Design the block that slides up and down on two guide rods and carries a travel-measuring wheel. A vehicle has one; we build 400 a year.

Take the block's underside, midway between the rods, as origin. The rods stand at x ±12.5 and run in LM6UU ball bushes: 12 mm outside, 19 mm long, with two circlip grooves whose inner edges are 11.3 mm apart. A spring presses on the top of each bush with about 14 N. The block moves 4 mm each way.

Two side plates, 6 mm thick with inner faces at y ±16, stand against the underside and hold the wheel's shaft. Their top edges have M3 threads at (±6, ±18.5) and holes for 3 mm dowels at (±13, ±19). The shaft's bearings must line up across both plates. Nothing may hang more than 1 mm below the underside between the plates.

The bushes set the height and the side plates the width. The block is milled from 6061: 49 × 44 × 14.5 mm, flush with the plates' outer faces.

Each bush is lightly pressed into an 11.99 mm bore whose length is 11.3 mm, the distance between its grooves. A circlip on each side then locks it, and the upper one passes the spring's push to the block. The lower circlips lie in recesses 20 mm across and 3.2 mm deep, so only 0.65 mm of the bush shows below.

Alignment comes from dowels, not from screws. Four 2.98 mm holes in the underside grip them, so that both plates are placed from one setup of the block. The screws go down from above through 3.4 mm holes, with their heads in counterbores 6 mm wide and 4.5 mm deep.

About 2 mm of wall remains outside the 20 mm recesses. That is thin, but it carries no load, as the springs push on the bores' upper ends. The counterbores leave still less, 0.5 mm to the block's sides; the screw heads press on their floors, not on that wall.

The part in build123d (millimetres):

```python
"""Carriage."""

from build123d import *

Z = Vector(0, 0, 1)
BASE = (Align.CENTER, Align.CENTER, Align.MIN)
CLEAR = {2: 2.2, 3: 3.4, 4: 4.5, 5: 5.5, 6: 6.6, 8: 9}
GRIP = 0.01  # the bores for the ball bushes are so much under size, M7
DOWEL_D = 3
DOWEL_DEPTH = 6
DOWEL_TIGHT = 2.98
ROD_X = 12.5
CARRIAGE_SIZE = (49, 44, 14.5)
CARRIAGE_SINK = 4.5
BUSH_D = 12
BUSH_SEAT = 11.3
CHEEK_Y, CHEEK_T = 16, 6
CHEEK_SCREW_X = 6
CHEEK_SCREW_Y = 18.5
CHEEK_DOWEL_X = 13


def pm(*values):
    """Each value with both signs."""
    return [sign * v for v in values for sign in (-1, 1)]


def grid(xs, ys, zs):
    """All points with these coordinates; each is a number or a list."""
    xs, ys, zs = (v if isinstance(v, (list, tuple)) else [v] for v in (xs, ys, zs))
    return [(x, y, z) for x in xs for y in ys for z in zs]


def holes(points, way, d, depth):
    with Locations(*(Plane(p, z_dir=way) for p in points)):
        Cylinder(d / 2, depth, align=BASE, mode=Mode.SUBTRACT)


def dowel_holes(points, way, d, depth):
    """Blind and reamed, drilled 1 deeper."""
    holes(points, way, d, depth)
    holes(points, way, DOWEL_D - 0.2, depth + 1)


def counterbored(points, way, d, depth, head_d, head_depth):
    holes(points, way, CLEAR[d], depth)
    holes(points, way, head_d, head_depth)


CHEEK_DOWELS = grid(pm(CHEEK_DOWEL_X), pm(CHEEK_Y + CHEEK_T / 2), 0)

height = CARRIAGE_SIZE[2]
with BuildPart() as part:
    Box(*CARRIAGE_SIZE, align=BASE)
    chamfer(part.edges().filter_by(Axis.Z), 1)
    holes(grid(pm(ROD_X), 0, 0), Z, BUSH_D - GRIP, height)
    holes(grid(pm(ROD_X), 0, 0), Z, 20, height - BUSH_SEAT)  # room for the lower circlips
    counterbored(grid(pm(CHEEK_SCREW_X), pm(CHEEK_SCREW_Y), height), -Z, 3, height, 6, CARRIAGE_SINK)
    dowel_holes(CHEEK_DOWELS, Z, DOWEL_TIGHT, DOWEL_DEPTH + 1)

result = part.part
```
